- Large gear that winds a breaker's closing springs, and runs free on the camshaft's sleeve when they discharge.
- Mates with a pinion of module 2, 17 teeth, whose axis is 72 mm away; ratio 17:55.
- Datum: the camshaft's axis, and the face of a driver flange. The pinion's teeth lie 1.2 to 17.2 mm from that face.
- A circlip 24.3 mm from the flange keeps it in place.
- It turns on a bronze bush, 35 mm inside and 39 mm outside.
- On a 45 mm radius it carries an 8 mm pawl stud, and 70° further round, counterclockwise as seen from the flange, a 6 mm spring post. Both stand out toward the flange.
- Torque up to 64 N m, which loads the stud with 1.9 kN; 37°/s.
- 10,000 charges, lightly greased, indoor.
- 1,200 a year.

The ratio and the centre distance give 55 teeth of module 2. At 64 N m the teeth carry 1.16 kN, with 13 mm of their 14 mm width in mesh.

The blank is turned from heat-treated 42CrMo4 and hobbed, then nitrided. Nitriding distorts little, so the teeth are left as cut and only the seats of bush and stud are ground.

A hub 48 mm across extends the 14 mm rim to 24 mm overall. The bush gets that whole length, which steadies the gear against the pawl's one-sided push, and the gear still has 0.3 mm of play between flange and circlip. The hub's wall round the 39 mm bore is 4.5 mm.

The stud's hole passes through the full 14 mm of the rim. On its 45 mm radius it leaves 3.5 mm of steel below the tooth roots.

The model, in build123d:

```python
"""Charging gear. The camshaft's axis is x; the driver flange's face lies at x = 98.2, just beyond the gear's face at x = 98."""

import math
from build123d import *

CHARGE_HOLE = (162, 211)
CAMSHAFT = (58, 249)
MODULE, GEAR_TEETH, PINION_TEETH, WHEEL_TEETH, WORM_D, BACKLASH = 2, 55, 17, 20, 20, 0.15
GEAR_X = 84
GEAR_W = 14
GEAR_HUB_X = 74
GEAR_HUB_D = 48
GEAR_BUSH_D = 39
DRIVE_STUD_R = 45
DRIVE_STUD_ANGLE = 88
DRIVE_STUD_D = 8
DRIVE_POST_ANGLE = 158
SIDE = Plane.YZ
CUT = Mode.SUBTRACT
RIGHT = (1, 0, 0)


def polar(radius, angle, centre=(0, 0)):
    return (centre[0] + radius * math.cos(math.radians(angle)), centre[1] + radius * math.sin(math.radians(angle)))


def heading(start, end):
    return math.degrees(math.atan2(end[1] - start[1], end[0] - start[0]))


PINION_Z = CHARGE_HOLE[1] - (WORM_D + MODULE * WHEEL_TEETH) / 2
PINION = (CAMSHAFT[0] - math.sqrt((MODULE * (GEAR_TEETH + PINION_TEETH) / 2) ** 2 - (CAMSHAFT[1] - PINION_Z) ** 2), PINION_Z)
GEAR_FACE_X = GEAR_X + GEAR_W
GEAR_STUD, GEAR_POST = polar(DRIVE_STUD_R, DRIVE_STUD_ANGLE), polar(DRIVE_STUD_R, DRIVE_POST_ANGLE)


def discs(diameter, *centres):
    with BuildSketch() as sketch:
        with Locations(*(centres or [(0, 0)])):
            Circle(diameter / 2)
    return sketch.sketch


def gear_outline(teeth, first, backlash=BACKLASH):
    """Involute teeth of 20 degrees; the first one points at that angle."""
    pitch = MODULE * teeth / 2
    base, root, tip = pitch * math.cos(math.radians(20)), pitch - 1.25 * MODULE, pitch + MODULE
    involute = lambda r: math.degrees(math.tan(roll := math.acos(min(base / r, 1))) - roll)
    half = lambda r: math.degrees((math.pi * MODULE - backlash) / 4 / pitch) + involute(pitch) - involute(r)
    radii, edges = [max(base, root) + (tip - max(base, root)) * k / 4 for k in range(5)], []
    for k in range(teeth):
        at = first + 360 * k / teeth
        rising, falling = [polar(r, at - half(r)) for r in radii], [polar(r, at + half(r)) for r in radii[::-1]]
        edges += [Edge.make_spline([Vector(p) for p in flank]) for flank in (rising, falling)]
        edges.append(Edge.make_three_point_arc(rising[-1], polar(tip, at), falling[0]))
        edges.append(Edge.make_three_point_arc(polar(root, at + half(root)), polar(root, at + 180 / teeth), polar(root, at + 360 / teeth - half(root))))
        if root < base:
            edges += [Edge.make_line(polar(root, at - half(root)), rising[0]), Edge.make_line(falling[-1], polar(root, at + half(root)))]
    return Face(Wire(edges))


with BuildPart() as gear:
    extrude(SIDE.offset(GEAR_X) * gear_outline(GEAR_TEETH, heading(CAMSHAFT, PINION)), amount=GEAR_W, dir=RIGHT)
    extrude(SIDE.offset(GEAR_HUB_X) * discs(GEAR_HUB_D), amount=GEAR_X - GEAR_HUB_X)
    for diameter, centre in ((GEAR_BUSH_D, (0, 0)), (DRIVE_STUD_D, GEAR_STUD), (6, GEAR_POST)):
        extrude(SIDE * discs(diameter, centre), amount=GEAR_FACE_X, mode=CUT)

result = gear.part
```
